This housing is the female end of a 4 mm solar connector and holds its live socket contact. Distances run forward from the shoulder that bears on a sleeve.
- Behind 0: the sleeve's M15 x 1 thread from -2 to -8.3 mm; before it a 15.7 mm seat for a 13 x 1.5 O-ring.
- A copper tube, 10.26 mm outside, ends at 3.25.
- Socket: 5.2 mm across, pushed in from behind. Its ears (radius 3.75) stop at 9.9; its lances end at 21.2 and spring to radius 2.9.
- Mating face at 13. Ahead of it: barrel 8.0 x 22.5 mm, first 4.5 mm stepped to 9.2, with a 7 x 1.5 O-ring for a 9.7 mm mouth.
- A bonded bush, 6 mm across with a 6.4 mm rim, fills the last 3.8 mm.
- Mate's slots: 2.2 x 6.4 mm at the face, 13.6 apart, each side closing in by 0.06 mm at the catch, 6.6 mm in, which has a 12° undercut. Hold 50 N; release by fingers.
- Outdoors, 105 °C, 1000 V, V-0.
- 200,000 yearly.

The latches must flex and the whole must insulate, so it is injection moulded in PC V0. The mould halves part in the plane of the two arms, which forms arms, barbs, grooves and thread without side slides.

Each arm is 5.6 mm wide and tapers from 1.1 mm at a flared root. Passing the slot bends it 0.56 mm, at about 2% strain. Under 25 N it sees some 34 MPa at the barb. The barb's shoulder matches the catch's 12° undercut, so a pull draws it in.

The socket's throat is 5.3 mm across and ends at 21 mm in a ledge that runs all round, so the lances catch at any angle. Ahead of it the bore is 5.9 to 6 mm, and the front core leaves through the open tip. The rear core meets it at the ledge.

Groove floors of 7.3 and 13.3 mm squeeze both rings by about 20%. Pockets core out the thick wings, and a raised plus marks the polarity.

The part in build123d (millimetres):

```python
"""Plug housing."""

from math import pi, radians, sin, tan
from build123d import *

BODY_D, WING_H, HUB_D, TUBE_D = 18.8, 10.2, 13.8, 12
GAP, FLANGE_Y, HUB_Y, HUB_END, TUBE_Y = 0.7, 2.4, 6.7, 10.7, 12.4
POCKET_X, POCKET_Y, POCKET_BEVEL = (5.1, 7.2), (4.8, 11), 1.1
SIGN_L, SIGN_W, SIGN_H = 3, 0.6, 0.25  # polarity signs
DRAFT, EDGE, BLEND, LEAD_IN = 1, 0.3, 1, 0.5
SHOULDER_D = 17.4
SPIGOT_L = 8
THREAD_D = 15
GROOVE_W = 2
SQUEEZE = 0.3
SEAL_D = 13  # O-ring 13 x 1.5 in the sleeve's seat
ENTRY_D, SEAT_D, PLAY = 10.6, 7.8, 0.1  # rear bore, and the contact's play in its throat
SOCKET_THROAT = (9.9, 21)
PLUG_L, NOSE_D, NOSE_L, STEP_D, STEP_L = 13, 8, 22.5, 9.2, 4.5
NOSE_FLATS, NOSE_BORE = 7.7, (5.9, 6)  # the flats are only as deep as the wall allows
BUSH_RIM_D = 6.4
RING_D, RING_Y = 7, PLUG_L + 2.7  # O-ring 7 x 1.5
ARM_X, ARM_TIP_X, ARM_H, ARM_L = (6.6, 7.7), (6.9, 7.3), 5.6, 10
BARB_X, BARB_Y, BARB_LAND = 8.4, 7, 0.8
HOOK = 0.15  # barb and catch are undercut alike, so that a pull draws them together
SLEEVE_L = 37.5
CHAMBER_D = 10.4
SPREADER_BORE = 9.5
SPREADER_L = 44
STRIP = 0.46
BEND_R = 0.4
SOCKET_BORE, FACETS = 4.06, 9  # leaves and lances are bent from flats, so the socket's tube is faceted
FACET_W = (SOCKET_BORE - 2 * BEND_R) * tan(pi / FACETS)
SOCKET_D = FACET_W / sin(pi / FACETS) + 2 * (BEND_R + STRIP)
R, END = BODY_D / 2, SLEEVE_L / 2
LEAN = tan(radians(DRAFT))


def across(y):
    """The sketch plane across the axis at y; it extrudes toward -Y."""
    return Plane.XZ.offset(-y)


def turned(*profile):
    """The solid about Y under a profile of (radius, y) or (radius, y, corner radius), from rear to front."""
    with BuildPart() as solid:
        with BuildSketch() as half:
            Polygon((0, profile[0][1]), *[point[:2] for point in profile], (0, profile[-1][1]), align=None)
            for r, y, *corner in profile:
                if corner:
                    fillet(half.vertices().sort_by_distance((r, y))[0], corner[0])
        revolve(axis=Axis.Y)
    return solid.part


def pockets(*outline):
    """A drafted pocket through each wing, cored from above and below."""
    with BuildPart() as cores:
        with BuildSketch(Plane.XY.offset(WING_H / 2 + EDGE)) as mouth:
            Polygon(*outline, align=None)
            fillet(mouth.vertices(), EDGE)
        extrude(amount=-WING_H / 2 - EDGE, taper=DRAFT)
        extrude(cores.faces().sort_by(Axis.Z)[-1], amount=R)
        mirror(about=Plane.YZ)
        mirror(about=Plane.XY)
    return cores.part


def rear_bore(contact_d, throat):
    # A shoulder stops the spreader, which is the copper tube. The socket's seat lies beyond it, between the pockets
    bore, (seat, ledge), stop = (contact_d + PLAY) / 2, throat, SPREADER_L / 2 - END + LEAD_IN
    return turned((ENTRY_D / 2 + EDGE, -SPIGOT_L), (ENTRY_D / 2, LEAD_IN - SPIGOT_L), (CHAMBER_D / 2, stop), (SPREADER_BORE / 2, stop),
                  (SEAT_D / 2 + 0.1, POCKET_Y[0] + EDGE if seat > stop else stop + EDGE), (SEAT_D / 2, seat), (bore + 2 * PLAY, seat),
                  (bore + (ledge - seat) * LEAN / 4, seat + EDGE), (bore, ledge))


def housing(length, contact_d, throat, bars):
    """All behind the mating face: wings, hub, flange, threaded spigot, the contact's throat and a polarity sign."""
    groove, thread = (SEAL_D + SQUEEZE) / 2, THREAD_D / 2
    (x0, x1), (y0, y1) = POCKET_X, POCKET_Y
    with BuildPart() as body:
        with BuildSketch(across(length)) as wings:
            Circle(R)
            Rectangle(2 * BODY_D, WING_H, mode=Mode.INTERSECT)
            fillet(wings.vertices().filter_by(lambda v: abs(v.Y) > EDGE), EDGE)
        extrude(amount=length - FLANGE_Y)
        fillet(body.faces().sort_by(Axis.Y)[-1].edges(), 0.8 * EDGE)
        add(turned((thread - LEAD_IN, -SPIGOT_L), (thread, LEAD_IN - SPIGOT_L), (thread, -GROOVE_W - 0.1), (groove, -GROOVE_W, EDGE),
                   (groove, 0, EDGE), (SHOULDER_D / 2, 0), (SHOULDER_D / 2, GAP - 0.1), (R, GAP, EDGE), (R, FLANGE_Y),
                   (HUB_D / 2, HUB_Y, BLEND), (HUB_D / 2, HUB_END, BLEND), (TUBE_D / 2, TUBE_Y), (TUBE_D / 2, length)))
        add(pockets((x0, HUB_Y), (x0 + POCKET_BEVEL, y0), (x1, y0), (x1, y1), (x0, y1)), mode=Mode.SUBTRACT)
        add(rear_bore(contact_d, throat), mode=Mode.SUBTRACT)
        with BuildSketch(Plane.XY.offset(HUB_D / 2 + SIGN_H)), Locations((0, (HUB_Y + HUB_END) / 2)):
            for angle in bars:
                Rectangle(SIGN_L, SIGN_W, rotation=angle)
        extrude(amount=-3 * SIGN_H)
    return body.part


groove, step, tip = (RING_D + SQUEEZE) / 2, STEP_D / 2, PLUG_L + NOSE_L
ring0, ring1 = RING_Y - GROOVE_W / 2, RING_Y + GROOVE_W / 2
bore, ledge, (inner, outer) = (SOCKET_D + PLAY) / 2, SOCKET_THROAT[1], ARM_X
with BuildPart() as plug:
    add(housing(PLUG_L, SOCKET_D, SOCKET_THROAT, bars=(0, 90)))
    with BuildSketch(Plane.YZ):  # draft on the shoulder
        Polygon((PLUG_L, 0), (PLUG_L, R), (PLUG_L - R * LEAN, R), align=None)
        mirror(about=Plane.XZ)
    extrude(amount=BODY_D, both=True, mode=Mode.SUBTRACT)
    # Nose with its O-ring groove
    with BuildSketch() as nose:
        Polygon((bore, PLUG_L - EDGE), (step, PLUG_L - EDGE), (step, ring0), (groove, ring0), (groove, ring1), (step, ring1),
                (step, PLUG_L + STEP_L - 0.2), (NOSE_D / 2, PLUG_L + STEP_L), (NOSE_D / 2, tip - EDGE),
                (NOSE_D / 2 - EDGE, tip), (BUSH_RIM_D / 2, tip), (NOSE_BORE[1] / 2, tip - LEAD_IN),
                (NOSE_BORE[0] / 2, ledge), (bore, ledge), align=None)
        fillet(nose.vertices().sort_by_distance((groove, RING_Y))[:2], EDGE)
    revolve(axis=Axis.Y)
    add(rear_bore(SOCKET_D, SOCKET_THROAT), mode=Mode.SUBTRACT)
    # A flat along each side of the nose, on the parting line
    with BuildSketch(across(tip)), GridLocations(NOSE_FLATS + NOSE_D, 0, 2, 1):
        Rectangle(NOSE_D, NOSE_D)
    extrude(amount=NOSE_L - STEP_L, mode=Mode.SUBTRACT)
    # Latch arms, tapered and flared at the root to spread the strain; each barb has a ramp and a hooked shoulder
    with BuildSketch(Plane((0, PLUG_L, 0))):
        Polygon((inner, EDGE), (inner - 2 * EDGE, -EDGE), (outer + EDGE, -EDGE), (outer, EDGE), (outer, BARB_Y),
                (BARB_X, BARB_Y - HOOK), (BARB_X, BARB_Y + BARB_LAND), (ARM_TIP_X[1], ARM_L), (ARM_TIP_X[0], ARM_L), align=None)
        mirror(about=Plane.YZ)
    extrude(amount=ARM_H / 2, both=True)

result = plug.part
```
